Two copper plates distribute 45.6 V in a drone. They are stacked on four M4 bolts between an aluminium floor below and an aluminium deck above. Your part keeps copper apart from aluminium, and from the bolt: one goes under the lower plate and one over the upper plate on each bolt, eight per aircraft, 1,200 a year.

The copper is 2 mm thick with 7.2 mm holes. From the other side of each copper plate another insulating ring bears on it, with a 4.2 mm bore. Screw ends stand 5.5 mm below the lower plate; keep at least 3 mm of air between them and the floor. The gap may not exceed 10 mm. Around each bolt a 16 mm circle is free. The bolts clamp with about 1 kN, and the copper gets warm at 165 A. The clamp must not slacken.

A lasting clamp rules the material. Thermoplastics creep under load when warm; phenolic laminate holds its thickness, insulates well and turns cleanly from rod.

The body is 12 mm across and 9 mm high, so the screw ends keep 3.5 mm of air. It bears on the copper between 7.2 and 12 mm, or 72 mm²; 1 kN gives 14 MPa, which phenolic takes easily.

A 7 mm spigot enters the copper's hole. It centres the plate and keeps its edge off the bolt, with a wall of 1.4 mm round the 4.2 mm bore. The spigot is 1.8 mm long, 0.2 less than the copper, so the ring on the other side clamps the copper and not the spigot.

Both positions use the same part, turned over. It is finished and parted off in one chucking.

The part in CadQuery (millimetres):

```python
"""Bus insulator. Its spigot keeps the copper off the bolt."""

import cadquery as cq

BUS_T = 2
BUS_RISE = 9

insulator = (
    cq.Workplane("XY")
    .circle(12 / 2)
    .extrude(BUS_RISE)
    .union(cq.Workplane("XY").circle(7 / 2).extrude(BUS_RISE + BUS_T - 0.2))
    .cut(cq.Workplane("XY").circle(4.2 / 2).extrude(BUS_RISE + BUS_T))
)

result = insulator
```
